Seven greased leaves, clamped together at the foot, form the right back strut of a lifting exoskeleton. Design the fourth, counted from the rear. All lengths run along the leaf from its foot.

- The leaf behind ends at 335 mm, the one in front at 240 mm. This one must step the stiffness down between them.
- It must nest on the leaf behind, which runs: 37 mm straight; 7° rearward at radius 100; 10 straight; 18° outward at 250; 12 straight; 22° forward at 200; 10 straight; 20° outward at 100; 17 straight; then forward at 150.
- Clamp: ledges 20.4 mm apart, M5 screws at 8 and 23 mm.
- A nylon clip holds its tip by a 3.6 mm barb, 10 mm short of the end.
- The strut's sleeve has a 23 mm bore.
- Posture bends the pack to about 205 mm radius at the clamp, 132 mm at worst, over 220,000 lifts.
- Yearly need: 40.

With its neighbours ending at 335 and 240 mm, a length of 290 mm puts this tip close to midway, so the pack's stiffness falls in even steps.

The leaf is 1 mm spring steel. At 132 mm radius it sees 206,000 × 1/(2 × 132) = 780 MPa, under the 860 MPa that polished, peened steel should last at. A 1.5 mm leaf would reach 1,170 MPa and fail.

It is 20 mm wide between the ledges and tapers to 13 mm from 37 to 237 mm up, following the falling moment. The outward curves are cut by laser in the flat blank and the others rolled before hardening, so no edgewise bending is needed. The clamp holes are 5.5 mm. A single 4 mm hole near the tip takes the clip's barb, where the leaf carries almost no moment. Black zinc flake protects it.

The model, in CadQuery:

```python
"""Fourth leaf right."""

from math import cos, degrees, radians, sin
import cadquery as cq

LEAF_W, LEAF_TIP_W, LEAF_T, LEAF_TAPER = 20, 13, 1, (1, 7)  # the leaves narrow between these two legs of their route
LEAF_END = 290
LEAF_PITCH = LEAF_T + 0.05  # with its coat and a film of grease
LEAF_AT = (3 - 2.5) * LEAF_PITCH  # ahead of the sleeve's centre line
LEAF_HOLES = (8, 23)
BACK_BENDS = [(37, 180, 7, 100), (10, -90, 18, 250), (12, 0, 22, 200), (10, -90, 20, 100), (17, 0, 32, 150), (10, -90, 9, 80), (57, 0, 128, 50), (10, -90, 28, 60)]
SHOE_HOLE = 4
SHOE_HOLE_AT = 10
M5_HOLE = 5.5


def turn(axis, angle):
    return cq.Location((0, 0, 0), axis, angle)


class Route:
    """The centre line of bent stock. It starts at the origin along z; side 0 bends toward x, side 90 toward y."""

    def __init__(self, bends):
        self.legs = []
        start, frame = 0, cq.Location()
        for feed, side, angle, radius in bends:
            for length, r in ((feed, 0), (radians(angle) * radius, radius)):
                self.legs.append((start, length, frame, side, r))
                frame, start = self.step(frame, length, side, r), start + length

    @staticmethod
    def step(frame, length, side, radius):
        if not radius:
            return frame * cq.Location((0, 0, length))
        bend = cq.Location((radius, 0, 0)) * turn((0, 1, 0), degrees(length / radius)) * cq.Location((-radius, 0, 0))
        return frame * turn((0, 0, 1), side) * bend * turn((0, 0, 1), -side)

    def at(self, s):
        start, _, frame, side, radius = [leg for leg in self.legs if leg[0] <= max(s, 0)][-1]
        return self.step(frame, s - start, side, radius)


BACK = Route(BACK_BENDS)


def leaf_width(s):
    start, end = (BACK.legs[n][0] for n in LEAF_TAPER)
    return LEAF_W + (LEAF_TIP_W - LEAF_W) * min(max((s - start) / (end - start), 0), 1)


def leaf_place(s):
    return BACK.at(s) * cq.Location((LEAF_AT, 0, 0))


def leaf_section(s):
    return cq.Workplane(cq.Plane(leaf_place(s))).rect(LEAF_T, leaf_width(s))


def back_leaf():
    """One of a strut's seven leaves, greased between. They narrow and drop off as the moment falls.
    Posture sets their strain, so they are thin: 500 MPa at the clamp and 550 at most in a lift from the floor, and 780 at the end of the back's range,
    where the peened steel lasts at 860."""
    leaf = cq.Workplane()
    for number, (start, length, _, side, radius) in enumerate(BACK.legs):
        if start >= LEAF_END:
            break
        length = min(length, LEAF_END - start)
        if number in range(*LEAF_TAPER):
            sections = [leaf_section(start + length * k / 4).val() for k in range(5)]
            piece = cq.Workplane(obj=cq.Solid.makeLoft(sections))
        elif radius:
            x, y = cos(radians(side)), sin(radians(side))
            centre = (radius * x - LEAF_AT, radius * y)
            piece = leaf_section(start).revolve(degrees(length / radius), centre, (centre[0] - y, centre[1] + x))
        else:
            piece = leaf_section(start).extrude(length)
        leaf = leaf.union(piece)

    # the clamp's holes at the foot; the clip's at the tip, where there is no moment
    for s, d in [(s, M5_HOLE) for s in LEAF_HOLES] + [(LEAF_END - SHOE_HOLE_AT, SHOE_HOLE)]:
        hole = cq.Workplane("YZ").circle(d / 2).extrude(LEAF_T, both=True)
        leaf = leaf.cut(cq.Workplane(obj=hole.val().moved(leaf_place(s))))
    return leaf


result = back_leaf()
```
